Design the rear end of a robot car's box-shaped body, which also holds the power switch and the charging socket. The datum is the middle of its upright outer face.
- The body is 108 mm wide. The side walls' flanges, 36 mm over their outer faces, carry M3 threads at 45.5 mm either side, 17.5 mm forward of the datum, top and bottom.
- The top and bottom covers begin 22.4 mm forward.
- Lugs on the gearboxes reach to 2.3 mm from the outer face, 43 mm either side, at mid-height.
- Switch: 6 mm threaded bush, 5.4 over two flats; body 13 by 8 mm inside.
- Socket: 8 mm bush, 7 over two flats; its nut inside is 13 mm across flats.
- A hurried hand pushes and pulls the charging plug daily, and neither fitting may turn.
- 2,000 a year.

One strip of 1.52 mm 5052 aluminium, laser-cut and folded four times, closes the end and reaches over both side flanges. The sheet leaves 0.8 mm to the gearbox lugs. Folding starts at the outer edges and works inward.

The upright face is 17.5 mm high between two facets that lean back 40 degrees. After the bends, 15.3 mm of it is flat, just enough for the socket's nut at 15.0 mm over its corners. The flanges end 22 mm forward, 0.4 mm short of the covers, and have 3.4 mm holes for the M3 screws.

Switch and socket stand 13 mm either side of the middle, which leaves about 12 mm between the switch's body and the socket's nut. Their holes have the same two flats as the bushes, with 0.3 mm of play. The sheet itself then stops them turning when someone forces the plug, and the nuts only have to clamp.

The part in CadQuery (millimetres):

```python
"""Rear plate: a folded end plate, pierced for switch and jack. The origin is the middle of the upright outer face; z points forward into the body, y up."""

from math import radians, tan
import cadquery as cq

SHEET = 1.52
BEND_R = SHEET
M3_CLEAR = 3.4
BODY_L, BODY_W, SIDE_H = 172, 108, 36
NOSE_H, FACET_ANGLE = 17.5, 40
BODY_H = SIDE_H + 2 * SHEET
FACET_RUN = (BODY_H - NOSE_H) / 2 * tan(radians(FACET_ANGLE))
SEAM_Y = 64
SCREW_X = 45.5
END_SCREW_Y = 68.5
SWITCH_X = -13
SWITCH_BUSH = 6
SWITCH_AF = 5.4
JACK_X = 13
JACK_BUSH = 8
JACK_AF = 7
BUSH_PLAY = 0.3


def flatted(d, across, depth):
    """A round plug with two flats."""
    flats = cq.Workplane("XY").box(2 * d, across, depth, centered=(True, True, False))
    return cq.Workplane("XY").circle(d / 2).extrude(depth).intersect(flats)


def nose_outline(top):
    """The outer outline of the nose, closed at z = top."""
    half = [(NOSE_H / 2, 0), (BODY_H / 2, FACET_RUN), (BODY_H / 2, top)]
    return (
        cq.Workplane("YZ", origin=(-BODY_W / 2, 0, 0))
        .polyline([(-y, z) for y, z in reversed(half)] + half)
        .close()
    )


def make_end_plate():
    """The nose: z = 0 is the upright outer face, two facets lead to the screwed flanges."""
    top = BODY_L / 2 - SEAM_Y
    outside = (
        nose_outline(top)
        .extrude(BODY_W)
        .edges("|X and (not >Z)")
        .fillet(BEND_R + SHEET)
    )
    inside = (
        nose_outline(top + SHEET)
        .offset2D(-SHEET)
        .extrude(BODY_W)
        .edges("|X and (not >Z)")
        .fillet(BEND_R)
    )
    screw_holes = (
        cq.Workplane("XZ", origin=(0, 0, BODY_L / 2 - END_SCREW_Y))
        .rarray(2 * SCREW_X, 1, 2, 1)
        .circle(M3_CLEAR / 2)
        .extrude(BODY_H, both=True)
    )
    return outside.cut(inside).cut(screw_holes)


plate = make_end_plate()

# The holes for switch and jack; their flats keep the bushes from turning.
for x, d, across in ((SWITCH_X, SWITCH_BUSH, SWITCH_AF), (JACK_X, JACK_BUSH, JACK_AF)):
    hole = flatted(d + BUSH_PLAY, across + BUSH_PLAY, SHEET)
    plate = plate.cut(hole.translate((x, 0, 0)))

result = plate
```
